One piece must hold the lamp, grating and board of a servo motor's optical encoder, at up to 110 °C; 20,000 a year. Heights are from the housing's rear face; 90° is the top.

- Housing: 49 mm register, 1.5 mm high; M2 threads at radius 19.5, 30° + 120° steps; 1.6 mm dowel hole, 1.8 deep, at radius 22.8, 270°.
- Bearing retainer: screw heads to 3.3 mm, at radius 17, 60° + 120° steps.
- Turning hub: 13 mm diameter, 17 mm from 9.7 mm up. Its M3 set screw goes in from the side at 65°, 7.3 mm up, with the carrier in place. Code disc: 32 mm diameter, underside at 11.2 mm.
- Lamp (3 mm, 3.8 mm base, fitted from below) and grating (4.5 x 4.5 x 1 mm) at radius 13, 0°. The grating's top is 0.2 mm under the disc.
- Board: underside at 14.9 mm, holes over the M2 threads, 1.6 mm dowel holes at radius 19.5, 44° and 164°.
- Six loose wires come down at the top, 18.5 mm or more above the axis and between about 80° and 120°, and must not touch the disc.

Lamp, grating and board must agree with one another and with the shaft, so a single moulding locates all three. PPS-GF40 stands the heat and grows little: 10 mm x 90 K x 25e-6 = 0.02 mm toward the disc, out of a 0.2 mm gap.

A 1.5 mm deck bridges the bearing retainer at 3.8 mm, 0.5 mm above its screws. Three feet reach down, and their toes pilot in the 49 mm register with 0.04 mm of play at their tips and, because of the draft, about 0.02 mm at the register's edge. A moulded dowel sets the angle. Posts above the feet carry the board, two of them widened for its dowels, so the same three screws clamp board and carrier.

One square holder takes the lamp from below and the grating from above, which keeps them in line. The grating stands 0.4 mm proud of it, so the disc clears the plastic by 0.6 mm.

The deck has a flat at the top for the wires, and a 1.2 mm fence keeps them off the disc. It starts at 78°, which leaves the way to the hub's set screw open. Walls are drafted and the mould parts under the deck.

The part in build123d (millimetres):

```python
"""Encoder carrier. A deck that bridges the bearing retainer; z = 0 is its underside."""

import math
from build123d import *

CLEAR = {2: 2.4, 3: 3.3}
SPIGOT_BORE = 49
REAR_FACE_AT = 134.5
BOARD_AT = 149.4
BOARD_FLAT = 18.5
POST_R, POST_D, POST_ANGLE = 19.5, 5.4, 30
DOWEL_D = 1.5
DOWEL_L = 1.3
DOWEL_POST_D = 3.2
BOARD_DOWEL_ANGLES, CARRIER_DOWEL = (44, 164), (22.8, 270)
CARRIER_D, CARRIER_BORE, DECK_AT, DECK_T, CARRIER_PLAY = 44, 15, 138.3, 1.5, 0.04
FENCE_R, FENCE_T, FENCE_ARC, FENCE_END_AT = 17.6, 1.2, (78, 135), 148.5
TRACK_R, LAMP_AT, LAMP_HOLDER_W, LAMP_D, LAMP_POCKET = 13, 138.7, 6.4, 3, (2.1, 2)
CODE_DISC_AT = 145.7
GRATING_W, GRATING_T, GRATING_GAP, GRATING_SINK = 4.5, 1, 0.2, 0.6
GRATING_AT = CODE_DISC_AT - GRATING_GAP - GRATING_T
ON_BASE = (Align.CENTER, Align.CENTER, Align.MIN)
HANGING = (Align.CENTER, Align.CENTER, Align.MAX)


def polar(radius, angle):
    return radius * math.cos(math.radians(angle)), radius * math.sin(math.radians(angle))


def lean(depth, draft):
    """How far a drafted wall moves over a depth."""
    return depth * math.tan(math.radians(draft))


def board_outline(d):
    with BuildSketch() as outline:
        Circle(d / 2)
        with Locations((0, BOARD_FLAT)):
            Rectangle(d, d, align=(Align.CENTER, Align.MIN), mode=Mode.SUBTRACT)
    return outline.sketch


def board_dowel_places():
    return [polar(POST_R, angle) for angle in BOARD_DOWEL_ANGLES]


foot, height, grating = DECK_AT - REAR_FACE_AT, BOARD_AT - DECK_AT, GRATING_AT - DECK_AT
toe, heel, ledge = (SPIGOT_BORE - CARRIER_PLAY) / 2 + lean(foot, 0.5), POST_R - POST_D / 2, LAMP_AT - DECK_AT + 1
with BuildPart() as carrier:
    with BuildSketch():
        add(board_outline(CARRIER_D))
        Circle(CARRIER_BORE / 2, mode=Mode.SUBTRACT)
        with PolarLocations((toe + heel) / 2, 3, POST_ANGLE):
            SlotOverall(toe - heel, POST_D)
    extrude(amount=DECK_T, taper=1)
    # The toes of three feet pilot in the housing's register, and a dowel clocks them
    with BuildSketch(), PolarLocations((toe + heel) / 2, 3, POST_ANGLE):
        SlotOverall(toe - heel, POST_D)
    extrude(amount=-foot, taper=0.5)
    with Locations((*polar(*CARRIER_DOWEL), -foot)):
        Cone(DOWEL_D / 2 - 0.05, DOWEL_D / 2, DOWEL_L, align=HANGING)
    # Posts for the board, two of them widened for its dowels
    with BuildSketch(Plane.XY.offset(DECK_T)):
        with PolarLocations(POST_R, 3, POST_ANGLE):
            Circle(POST_D / 2 - 0.1)
        for k, angle in enumerate(BOARD_DOWEL_ANGLES):
            SlotArc(Line(polar(POST_R, POST_ANGLE + 120 * k), polar(POST_R, angle), mode=Mode.PRIVATE), DOWEL_POST_D)
    extrude(amount=height - DECK_T, taper=0.75)
    with Locations((0, 0, height)), Locations(*board_dowel_places()):
        Cone(DOWEL_D / 2, DOWEL_D / 2 - 0.05, DOWEL_L, align=ON_BASE)
    with Locations((0, 0, -foot)), PolarLocations(POST_R, 3, POST_ANGLE):
        Cone(CLEAR[2] / 2 + 0.2, CLEAR[2] / 2, foot + height, align=ON_BASE, mode=Mode.SUBTRACT)
    # A fence keeps the wires off the disc
    with BuildSketch(Plane.XY.offset(DECK_T)):
        SlotArc(CenterArc((0, 0), FENCE_R, FENCE_ARC[0], FENCE_ARC[1] - FENCE_ARC[0], mode=Mode.PRIVATE), FENCE_T)
    extrude(amount=FENCE_END_AT - DECK_AT - DECK_T, taper=0.75)
    # One holder takes the lamp from below and the grating from above
    with BuildSketch(Plane.XY.offset(DECK_T)), Locations((TRACK_R, 0)):
        RectangleRounded(LAMP_HOLDER_W, LAMP_HOLDER_W, 0.8)
    extrude(amount=grating + GRATING_SINK - DECK_T, taper=0.5)
    with Locations((TRACK_R, 0)):
        Cone(*LAMP_POCKET, ledge, align=ON_BASE, mode=Mode.SUBTRACT)
        Cone(LAMP_D / 2 + 0.03, LAMP_D / 2 + 0.13, grating, align=ON_BASE, mode=Mode.SUBTRACT)
    with Locations((TRACK_R, 0, grating)):
        Box(GRATING_W + CARRIER_PLAY, GRATING_W + CARRIER_PLAY, GRATING_T, align=ON_BASE, mode=Mode.SUBTRACT)

result = carrier.part
```
